Design the lead screw that tilts a sample stage by moving a bronze M6 × 0.5 nut 2.3 mm either way. Measured from the underside of its bearings, the nut fills 5.5 to 24 mm below at mid-travel; above come two 6 mm bore bearings (10 mm), a 6.2 mm sleeve, an M6 × 0.5 lock nut 3 mm thick, and a 5 mm bore coupling from 19.7 mm, whose set screw presses at 23 mm and in which the motor's shaft ends at 32 mm. The bearings' inner rings are 8.9 mm across, and the housing's lip below them has a 12.5 mm bore. The motor stalls at 0.44 N m, which makes 930 N of thrust; 30 a year.

Everything sits on one axis, so the screw is turned as one piece, between centres, from heat-treated 42CrMo4 bar. Hard steel against a bronze nut wears the cheaper part. The centre holes are 60° cones, 2 mm across, with a 1 mm pilot, and 2 mm deep in all. In plain 90° cones, 2 mm across and 1 mm deep, a 60° lathe centre would touch only with its tip; here it bears on the cone, and its tip, 1.73 mm deep, stays clear of the pilot's floor.

An 8 mm collar, 2 mm thick, bears on the lower inner ring and clears the lip's bore. Below it a 5.2 mm relief lets the threading tool run out. The thread ends at 29.5 mm, about 3 mm beyond the nut's lowest place.

Above the collar, a 6 mm journal carries bearings and sleeve, and a thread from 14.5 to 19.5 mm takes the lock nut. The 5 mm stub ends at 27.5 mm, 4.5 mm short of the motor's shaft. A 0.5 mm flat gives the coupling's screw its seat and keeps burrs out of the bore.

Stress is low: 930 N on the 5.2 mm relief is 44 MPa.

The part in CadQuery (millimetres):

```python
"""Swing screw."""

import cadquery as cq

LEAD = 0.5  # both threads are M6 x 0.5
LEAD_IN = 0.3
SHAFT_D = 5
SHAFT_FLAT = 0.5
BEARING_D = 6
SLEEVE_D = 8
COLLAR_H = 2
RELIEF_D = 5.2
RELIEF_W = 1.3
NECK_L = 19.5
STUB_L = 8
SWING_SCREW_L = 29.5
CENTRE_D = 2
PILOT_D = 1  # keeps the lathe centre's tip clear
CENTRE_DEPTH = 2  # with the pilot
CENTRE_CONE = (CENTRE_D - PILOT_D) / 2 * 3 ** 0.5  # the depth of a 60 degree cone
SCREW_TOP = NECK_L + STUB_L
SCREW_FLAT_Z = NECK_L + 1


def turned(*profile):
    """A half section from corners (diameter, z), to revolve about z."""
    return cq.Workplane("XZ").polyline([(d / 2, z) for d, z in profile]).close()


def screw_profile(length):
    """A lead screw from its free end up; z = 0 is the shoulder under the bearings."""
    c, relief = LEAD, -COLLAR_H - RELIEF_W
    return [(BEARING_D - 2 * c, -length), (BEARING_D, c - length), (BEARING_D, relief), (RELIEF_D, relief), (RELIEF_D, -COLLAR_H), (SLEEVE_D, -COLLAR_H), (SLEEVE_D, 0),
            (BEARING_D, 0), (BEARING_D, NECK_L - c), (SHAFT_D, NECK_L), (SHAFT_D, SCREW_TOP - LEAD_IN), (SHAFT_D - 2 * LEAD_IN, SCREW_TOP)]


length = SWING_SCREW_L
low_centre = [(0, CENTRE_DEPTH - length), (PILOT_D, CENTRE_DEPTH - length), (PILOT_D, CENTRE_CONE - length), (CENTRE_D, -length)]
top_centre = [(CENTRE_D, SCREW_TOP), (PILOT_D, SCREW_TOP - CENTRE_CONE), (PILOT_D, SCREW_TOP - CENTRE_DEPTH), (0, SCREW_TOP - CENTRE_DEPTH)]

screw = turned(*low_centre, *screw_profile(length), *top_centre).revolve(360, (0, 0, 0), (0, 1, 0))
flat = (
    cq.Workplane("XY", origin=(0, SHAFT_D / 2 - SHAFT_FLAT, SCREW_FLAT_Z))
    .box(2 * SHAFT_D, SHAFT_D, SCREW_TOP - SCREW_FLAT_Z, centered=(True, False, False))
)

result = screw.cut(flat)
```
